One gas spring holds up the battery lid of a tow tractor. Its fixed end needs an anchor on the frame, close above a battery. All positions count from the axis of the spring's ball stud.

- The stud has an M6 thread, 10 mm long, and seats on a face that looks toward the vehicle's middle. The ball sits 9 mm inward of that face.
- The frame's nearest cross tube is 60 mm behind. The flat of its front face reaches from 6 to 28 mm up.
- The battery's top is 13 mm below. A rail stands 16 mm outward of the seat face.
- The spring pushes with 60 N. If someone leans on the open lid with 100 N, it pulls up with about 800 N.
- Twenty a year.

The anchor point lies lower than the tube and ahead of it, so the lug is a cranked arm, cut from flat plate. Around the stud it is 20 mm high and reaches 10 mm down, which keeps it 3 mm off the battery. From there it climbs to a 22 mm edge that is welded to the flat of the tube.

Leaning on the lid decides the thickness: 800 N × 60 mm = 48 N·m at the weld. In 8 mm S235 that edge has a section modulus of 645 mm³, so it sees about 75 MPa in bending. The ball's offset of 13 mm from the plate's middle adds some 30 MPa of shear by twisting it.

The same 8 mm holds the M6 thread directly and leaves 8 mm to the rail, of which the stud's tip takes 2. The outline is laser-cut, with the corners round the stud rounded, and the hole is tapped afterwards.

CAD program (build123d, mm):

```python
"""Front spring lug. Cranked up to the cross tube. Origin in the ball stud's hole, on the face that the stud seats on; x points back, y up, z outward."""

from build123d import *

DECK_Z = 300
SKIN = 2
TUBE_W = 40
TUBE_D = 30
TUBE_R = 4
PLATE = 8
TOP_Z = DECK_Z - SKIN
DECK_TUBES = (437, 557)
STUD_THREAD = (6, 10)
SPRING_LUG_R = 10
FRONT_RIB_DROP = 32
FRONT_ANCHOR = (357, TOP_Z - FRONT_RIB_DROP)  # the stud's axis: back from the vehicle's nose, up from the floor
UNDER_TOP = TOP_Z - TUBE_D
STUD_HOLES = [((0, 0), STUD_THREAD[0], "tap")]


def drill(holes):
    for point, d, _ in holes:
        with Locations(point):
            Hole(d / 2)


r, reach, low, high = SPRING_LUG_R, DECK_TUBES[0] - TUBE_W / 2 - FRONT_ANCHOR[0], UNDER_TOP + TUBE_R - FRONT_ANCHOR[1], TOP_Z - TUBE_R - FRONT_ANCHOR[1]
with BuildPart() as lug:
    with BuildSketch() as outline:
        Polygon((-r, -r), (r, -r), (reach, low), (reach, high), (r, r), (-r, r), align=None)
        fillet(outline.vertices().filter_by_position(Axis.X, -r, r), 8)
    extrude(amount=PLATE)
    drill(STUD_HOLES)

result = lug.part
```
